A drone's 8 W radio is cooled by outside air, which brings rain with it. That air and water must cross the dry electronics bay and leave through the belly. Sixty aircraft a year.

Datum: ground level at the aircraft's centre, x aft, z up. The radio's top is at z 350, centred on x −90. On it stand a 40 × 40 mm heat sink, 14 mm high with fins running fore and aft, and a 40 × 40 × 10 mm fan that blows down. An intake spout 37.9 mm square ends above the fan at z 376.5. The belly has an opening 11.6 × 22.6 mm, centred at x −135, between z 249 and 251.

On the way down the room is x −144 to −129 and y ±11.5, between the nose wall, the frame and two screw bosses. The fan's lead leaves at its −y side, at mid-height. The duct goes on after the heat sink and before the fan, from above.

The path is a square box that turns forward, narrows and drops more than 100 mm. In sheet it would be all seams. Sintered PA12 gives it in one piece with 1.2 mm walls, which thin to 1.0 mm on the slanted sides where it narrows.

A tub 41 mm square inside surrounds the heat sink and fan with 0.5 mm on each side. It reaches z 379.5, so the intake spout dips 3 mm into it and drips fall inside.

Air passes down into the fins and leaves forward along them. There the duct tapers to a chimney 11 × 22 mm outside, which fits between frame and nose wall. The passage inside is 8.6 × 19.6 mm. The chimney ends at z 246, 3 mm below the belly. If it ended flush, drips that cling to its rim could creep into the open 0.3 mm gap round it, and so into the dry bay; from 3 mm lower they fall clear of the body. It can't reach much lower: the nose bracket's foot comes in at 45° from the front and below, ends 3.5 mm behind the chimney, and would strike a rim more than 3.5 mm below the belly.

The tub is open below and is bonded to the radio's top, which makes the radio its floor. A 3.6 mm slot, open at the top, lets the fan's lead drop in. It is filled with silicone afterwards.

The part in CadQuery (millimetres):

```python
"""Air duct. The wet channel: a tub round fan and heat sink, from which air and rain leave by a chimney through the belly"""

import cadquery as cq

BELLY_Z = 249
RADIO_X = -90
RADIO_Z = 338
RADIO_SIZE = (44, 44, 12)
SINK = 40
SINK_H = 14
FAN_H = 10
SINK_Z = RADIO_Z + RADIO_SIZE[2]
FAN_Z = SINK_Z + SINK_H
DUCT_Z = FAN_Z + FAN_H + 2.5
DUCT_WALL = 1.2
TUB, TUB_TOP, CHIMNEY_X, CHIMNEY_W = SINK + 1, DUCT_Z + 3, (-140.5, -129.5), 22
CHIMNEY_DRIP = 3  # below the belly, so that drips fall clear; beyond 3.5 the nose bracket's foot would strike it on its way in


def block(xs, ys, zs):
    return cq.Workplane(origin=(xs[0], ys[0], zs[0])).box(*(b - a for a, b in (xs, ys, zs)), centered=False)


def channel(wall):
    half, narrow, front, back = TUB / 2 + DUCT_WALL - wall, CHIMNEY_W / 2 - wall, CHIMNEY_X[0] + wall, CHIMNEY_X[1] - wall
    side = [(front, narrow), (CHIMNEY_X[1], narrow), (RADIO_X - half, half)]
    funnel = (
        cq.Workplane("XY", origin=(0, 0, SINK_Z + wall))
        .polyline([(x, -y) for x, y in side] + side[::-1])
        .close()
        .extrude(SINK_H + DUCT_WALL - 2 * wall)
    )
    return (
        block((RADIO_X - half, RADIO_X + half), (-half, half), (SINK_Z, TUB_TOP))
        .union(funnel)
        .union(block((front, back), (-narrow, narrow), (BELLY_Z - CHIMNEY_DRIP, FAN_Z)))
    )


duct = (
    channel(0)
    .cut(channel(DUCT_WALL))
    .cut(block((RADIO_X - 1.8, RADIO_X + 1.8), (-TUB, 0), (FAN_Z + FAN_H / 2 - 1.5, TUB_TOP)))  # for the fan's lead, and filled with silicone
)

result = duct
```
